- The lid of a camera housing at a robot's wrist. It also carries the four buttons with which an operator teaches the robot by hand.
- Datum: the centre of the housing's flat rim, z = 0. The rim's outline is 112 x 80 mm with 18 mm corners.
- M3 threads in the rim at x = ±46, y = ±30. The screws pass through the lid's front: M3 x 14 with button heads, each on a nylon sealing washer Ø7 x 0.5 mm.
- A foam gasket, 1.5 mm thick and 3.1 mm wide, follows the rim's outer edge. It should be squeezed to 1 mm.
- Buttons: bodies Ø12, at x = 14 and 34, y = ±20. Each is held by a nut behind the panel, 14 mm across flats, and reaches 23 mm behind the front.
- Coolant mist, IP54; pressed and gripped by hand all day.
- 400 a year.

Hands hold this part all day, so it needs rounded edges and a warm surface. Moulded PC-ABS gives both, and takes in the bosses and button holes without further work.

The lid is a shallow tray with a 2.2 mm wall, its front 9 mm above the housing's rim. The sides lean in by 2° for release, and the front edge is rounded to 3.5 mm.

Its own rim ends 1 mm above the housing. Four hollow bosses, about Ø6.2, reach down that last millimetre and stand on the metal. They set the gasket's squeeze from 1.5 to 1 mm, so screws tightened to 0.5 N m can't crush the foam or bow the lid. That torque puts at most some 830 N on a boss, or 42 MPa on the 20 mm² of its foot. The 1.2 N m usual for M3 would put 100 MPa there and crush it, as PC-ABS yields at about 55 MPa. They stand just inside the gasket, with about 0.5 mm between.

The button holes are Ø12.2. Between each nut's corners and the nearest boss about 4 mm stay free.

The model, in CadQuery:

```python
"""Camera cover. The housing's rim, z = 0 in the brief, lies here at z = 83."""

import cadquery as cq

CLEAR = {2: 2.4, 2.5: 2.9, 3: 3.4, 4: 4.5, 5: 5.5, 6: 6.6, 8: 9, 10: 11}
CAP_WALL = 2.2
CAMERA_RIM = 83
COVER_RIM = 84
CAMERA_FRONT = 92
CAMERA_W = 80
CAMERA_L = 112
CAMERA_CORNER = 18
COVER_SCREWS = [(a * 46, b * 30) for a in (1, -1) for b in (1, -1)]
BUTTONS = [(x, y) for y in (-20, 20) for x in (14, 34)]  # free, point, vision, gripper


def camera_outline(inset=0):
    return (
        cq.Sketch()
        .rect(CAMERA_L - 2 * inset, CAMERA_W - 2 * inset)
        .vertices()
        .fillet(CAMERA_CORNER - inset)
    )


def camera_cover_skin():
    return (
        cq.Workplane("XY", origin=(0, 0, COVER_RIM))
        .placeSketch(camera_outline())
        .extrude(CAMERA_FRONT - COVER_RIM, taper=2)
        .faces(">Z")
        .edges()
        .fillet(3.5)
    )


def cover_bosses():
    """They stand on the housing, and so set the gasket's squeeze"""
    height = CAMERA_FRONT - CAP_WALL - CAMERA_RIM
    boss = (
        cq.Workplane("XZ", origin=(0, 0, CAMERA_RIM))
        .polyline([(CLEAR[3] / 2 + 0.1, 0), (3.1, 0), (3.25, height), (CLEAR[3] / 2, height)])
        .close()
        .revolve(360, (0, 0), (0, 1))
    )
    return [boss.translate((x, y, 0)) for x, y in COVER_SCREWS]


def camera_cover_room():
    return (
        cq.Workplane("XY", origin=(0, 0, COVER_RIM))
        .placeSketch(camera_outline(CAP_WALL))
        .extrude(CAMERA_FRONT - COVER_RIM - CAP_WALL, taper=2)
        .faces(">Z")
        .edges()
        .fillet(1.3)
    )


cover = (
    camera_cover_skin()
    .cut(camera_cover_room())
    .faces(">Z")
    .workplane(origin=(0, 0, CAMERA_FRONT))
    .pushPoints(COVER_SCREWS)
    .hole(CLEAR[3])
    .pushPoints(BUTTONS)
    .hole(2 * 6.1)
)
for boss in cover_bosses():
    cover = cover.union(boss)

result = cover
```
